Design the test port of a vacuum oven's pump header. A test instrument is connected here; in normal work a cap shuts it.

- **Header:** 304L tube, 127 outside, 3 wall, axis horizontal. The port enters its side horizontally, 20 above that axis, through a hole of 14.2. The joint is permanent and is made from inside the header.
- **Cap:** inside thread G1/4, 17 across flats. Its floor presses a flat copper washer, 11.5 × 7 × 2, on the port's end face. That face lies 112 from the header's axis, measured horizontally. With the washer in place, the cap's rim reaches 9 back over the port.
- **Duty:** vacuum below 5 × 10⁻⁵ mbar, at most 10 kPa gauge with gas, below about 60 °C. A spanner tightens the cap.
- **Quantity:** 25 a year.

This is a short pipe that must weld into a thin tube at one end and seal on copper at the other. I turn it from thick 304L tube, so the thread and the sealing face come from one chucking.

The body is 14 outside with a bore of 8. That makes its wall 3, the same as the header's, so both sides of the weld heat alike. At 62 long, its square-cut foot stands at least 4 inside the header's curved wall all round, which leaves an edge for the inside weld.

The last 11 carry the G1/4 thread, with a relief of 11.3 diameter and 2.5 length at the shoulder. The cap's rim reaches back only 9, so it stays 2 clear of the shoulder and all its force goes into the washer. Between the bore and the thread's chamfer, a flat ring 1.7 wide presses on the copper.

The part in build123d (millimetres):

```python
"""Test stub. The origin is the middle of its sealing face, 112 from the header's axis; z points outward, away from the header."""

import math
from build123d import *

X, Y, Z = Vector(1, 0, 0), Vector(0, 1, 0), Vector(0, 0, 1)
ORIGIN = (0, 0, 0)
COARSE = {3: 0.5, 4: 0.7, 5: 0.8, 6: 1, 8: 1.25, 10: 1.5, 16: 2}
G14 = (13.16, 1.337)
VENT_BORE = 8
NIPPLE_L = 11
TEST_D = 14
TEST_L = 62


def at(origin, up=Z, along=None):
    """A place: the piece's z points along up, and its x along along."""
    return Location(Plane(origin, x_dir=along or (Y if abs(up.X) > 0.9 else X), z_dir=up))


def outline(points):
    """A polygon; a third number chamfers that corner."""
    with BuildSketch() as section:
        with BuildLine():
            Polyline(*(p[:2] for p in points), close=True)
        make_face()
        for x, y, *edge in points:
            if edge:
                chamfer(section.vertices().sort_by_distance((x, y))[0], *edge)
    return section.sketch


def turn(profile, start=ORIGIN, way=Z, mode=Mode.ADD):
    """Revolves a closed profile of (diameter, height) pairs; a third number chamfers that corner."""
    revolve(at(start, way) * (Plane.XZ * outline([(d / 2, *rest) for d, *rest in profile])), Axis(start, way), mode=mode)


def thread_size(size):
    return size if isinstance(size, tuple) else (size, COARSE[size])


def stud(size, shoulder, tip):
    """The profile of an outside thread, from the relief at its shoulder to its chamfered tip."""
    d, pitch = thread_size(size)
    neck, start = round(d - 1.4 * pitch, 1), shoulder + math.copysign(math.ceil(3 * pitch) / 2, tip - shoulder)
    return [(neck, shoulder), (neck, start), (d, start), (d, tip, round(0.7 * pitch, 1))]


TEST_NIPPLE = stud(G14, -NIPPLE_L, 0)
profile = [(VENT_BORE, -TEST_L), (TEST_D, -TEST_L), (TEST_D, -NIPPLE_L), *TEST_NIPPLE, (VENT_BORE, 0)]

with BuildPart() as piece:
    turn(profile)

result = piece.part
```
